- First gear of a miniature servo's train, turning with the motor at about 32,000 rpm. Heights are from the front of the motor's nose.
- Motor shaft: 1 mm, with a knurled end from 0.05 to 1.65 that measures 1.044 over its crests.
- It drives a 28-tooth wheel of module 0.3, 20°, shifted by -0.6, at 5.25 mm centres. That wheel lies between 0.1 and 0.7. The ratio is 4:1 and total backlash 0.03 mm.
- Another wheel, 8.64 mm across on the same axis as the first, passes overhead at 1.9.
- Stall torque is 4 mN m.
- The shop can't ream or grind bores under 2 mm.
- 3,000 a year.

A 4:1 ratio to 28 teeth means seven teeth, which a hob would normally undercut. I shift them out by +0.6, matching the wheel's -0.6, so the centres stay at 5.25 mm. The shift also raises the root to 1.71 mm, which leaves 0.345 mm of steel over the bore. Unshifted it would be 0.165 mm. The tips are topped at 2.94 mm to keep a land on them.

The bore can't be reamed, so it is drilled and then milled to 1.02 mm. The knurl's crests bite in by 0.024 mm on the diameter. Pressing strains that thin rim, so I hob the pinion from 42CrMo4 bar at 30 HRC and leave it tough instead of case hardening it.

It is 1.6 mm long, which uses the whole knurl and passes 0.25 mm under the wheel overhead. A small chamfer leads the shaft in.

The part in build123d (millimetres):

```python
"""Motor pinion. Pressed on the motor's knurled shaft, flush with its end; origin in its lower face, 0.05 in front of the motor's nose"""

import math
from typing import NamedTuple
from build123d import *

BREAK = 0.12  # chamfer at the bore's mouth, small because the rim is thin


class Teeth(NamedTuple):
    """Involute teeth as a hob cuts them; backlash thins each tooth."""
    module: float
    count: int
    shift: float
    tip_d: float
    backlash: float

    @property
    def pitch_d(self):
        return self.module * self.count

    @property
    def root_d(self):
        return self.module * (self.count - 2.5 + 2 * self.shift)


class Mesh(NamedTuple):
    """A pinion, the wheel that it drives, and that wheel's width."""
    pinion: Teeth
    wheel: Teeth
    width: float

    @property
    def centres(self):
        return (self.pinion.pitch_d + self.wheel.pitch_d) / 2

    @property
    def ratio(self):
        return self.wheel.count / self.pinion.count


MODULE, SHIFT, PRESSURE_ANGLE, HOB_TIP_R = 0.3, 0.6, 20, 0.11  # of the whole train


def mesh(small, large, pinion_d, width, backlash):
    """The pinion is shifted out against undercut and for a rim over its bore, and topped to a land of a quarter module; the wheel is shifted in."""
    pinion = Teeth(MODULE, small, SHIFT, pinion_d, backlash / 2)
    wheel = Teeth(MODULE, large, -SHIFT, round(MODULE * (large + 2 - 2 * SHIFT), 2), backlash / 2)
    return Mesh(pinion, wheel, width)


MESHES = (
    mesh(7, 28, 2.94, width=0.6, backlash=0.03),
    mesh(8, 29, 3.26, width=0.7, backlash=0.03),
    mesh(9, 28, 3.58, width=1.2, backlash=0.02),
    mesh(9, 28, 3.58, width=2.3, backlash=0.015),
    mesh(11, 29, 4.2, width=4, backlash=0.015),
)
MOTOR_PINION_L = 1.6
MOTOR_PINION_BORE = 1.02  # sized after drilling; only the crests of the shaft's knurl bite into it
FLIP = Rot(180, 0, 0)


def level(z):
    return Plane.XY.offset(z)


def tooth_outline(teeth, z):
    """A gear's outline at height z, with a tooth on +X: involute flanks, and the fillets that the hob's round tips leave."""
    angle, pitch_r, step = math.radians(PRESSURE_ANGLE), teeth.pitch_d / 2, 2 * math.pi / teeth.count
    base_r, root_r, outer_r, nose = pitch_r * math.cos(angle), teeth.root_d / 2, teeth.tip_d / 2, HOB_TIP_R
    thickness = teeth.module * (math.pi / 2 + 2 * teeth.shift * math.tan(angle)) - teeth.backlash
    rise = root_r + nose - pitch_r

    def on_fillet(slope):
        across = -rise / math.tan(slope)
        x, y = pitch_r + rise - nose * math.sin(slope), across + nose * math.cos(slope)
        return math.hypot(x, y), (thickness / 2 - rise * math.tan(angle) + nose / math.cos(angle) + across) / pitch_r - math.atan2(y, x)

    def on_flank(r):
        roll = math.acos(base_r / r)
        return r, thickness / (2 * pitch_r) + math.tan(angle) - angle - math.tan(roll) + roll

    def place(r, turn, tooth, side=1):
        return Vector(r, 0).rotate(Axis.Z, math.degrees(tooth * step + side * turn))

    root = [on_fillet(math.pi / 2 - (math.pi / 2 - angle) * k / 5) for k in range(6)]
    flank = [root[-1], *(on_flank(root[-1][0] + (outer_r - root[-1][0]) * (k / 5) ** 2) for k in range(1, 6))]
    with BuildSketch(level(z)) as outline:
        with BuildLine():
            edges = []
            for tooth in range(teeth.count):
                edges += [Edge.make_spline([place(*p, tooth, side) for p in curve]) for side in (-1, 1) for curve in (root, flank)]
                edges.append(Edge.make_three_point_arc(place(*flank[-1], tooth, -1), place(outer_r, 0, tooth), place(*flank[-1], tooth)))
                edges.append(Edge.make_three_point_arc(place(*root[0], tooth), place(root_r, step / 2, tooth), place(*root[0], tooth + 1, -1)))
            add(edges)
        make_face()
    return outline.sketch


with BuildPart() as pinion:
    extrude(tooth_outline(MESHES[0].pinion, 0), MOTOR_PINION_L)
    with Locations(FLIP):
        CounterSinkHole(MOTOR_PINION_BORE / 2, MOTOR_PINION_BORE / 2 + BREAK, MOTOR_PINION_L, 90)

result = pinion.part
```
